A cast connector box is screwed to the flat side of a motor housing, and this part must keep water out of the joint to IP67. From the centre of the box's foot, the foot measures 49.2 × 44.2 mm with walls 3 mm thick. Four M3 screws stand at 39 × 35 mm, inside the corners, in bosses 6.9 mm across at the foot, and end in blind holes. Motor leads come up within the foot through a silicone grommet whose edge reaches 20.9 mm from the centre lengthwise and 12.5 mm to either side. The closed joint is 0.8 mm high. Oil mist and air up to 40 °C surround it, and the motor warms it further. Plan for 10,000 a year.

NBR stands oil and the motor's warmth. A 1 mm sheet in a 0.8 mm joint is squeezed by 20%, enough to follow a painted edge or a milled face without much screw force.

The outline is 48.2 × 43.2 mm, 0.5 mm inside the foot on each side, so the rubber lies under 2.5 mm of the 3 mm wall. The screws' play lets box and gasket shift by 0.4 mm against each other, which still leaves 2.1 mm. Inside, the opening of 42 × 37 mm lies 0.6 mm within the walls and clears the grommet by 0.1 mm lengthwise. Play or squeeze can close that gap, but the grommet's soft edge ends 0.7 mm short of the wall and so stays out of the pressed joint. At each corner the rubber widens to leave 3.1 mm on the inner side of the 3.4 mm screw hole, of which the boss presses 1.7 mm, and at least 2.4 mm on the outer side, so the screws are sealed from both the room and the outside.

All edges are plain cuts through flat sheet, so a steel-rule die does it in one stroke. At this volume a moulded seal would need a costlier tool and a groove in the box.

The part in CadQuery (millimetres):

```python
"""Box gasket."""

import cadquery as cq

CLEARANCE = {2.5: 2.9, 3: 3.4, 4: 4.5, 5: 5.5, 8: 9}
GASKET_T = 1
BOX = (48, 43)  # at the box's top; draft makes its foot 1.2 larger
BOX_WALL = 3
BOX_PITCH = (39, 35)


def corners(pitch):
    return [(a * pitch[0] / 2, b * pitch[1] / 2) for a, b in ((1, 1), (-1, 1), (-1, -1), (1, -1))]


BOX_HOLES = corners(BOX_PITCH)

bosses = (
    cq.Workplane("XY")
    .pushPoints(BOX_HOLES)
    .circle(CLEARANCE[3] / 2 + BOX_WALL + 0.1)
    .extrude(GASKET_T)
)
window = (
    cq.Workplane("XY")
    .rect(BOX[0] - 2 * BOX_WALL, BOX[1] - 2 * BOX_WALL)
    .extrude(GASKET_T)
    .cut(bosses)
)

gasket = (
    cq.Workplane("XY")
    .rect(BOX[0] + 0.2, BOX[1] + 0.2)
    .extrude(GASKET_T)
    .edges("|Z")
    .fillet(2)
    .cut(window)
    .faces(">Z")
    .workplane(origin=(0, 0, 0))
    .pushPoints(BOX_HOLES)
    .hole(CLEARANCE[3])
)

result = gasket
```
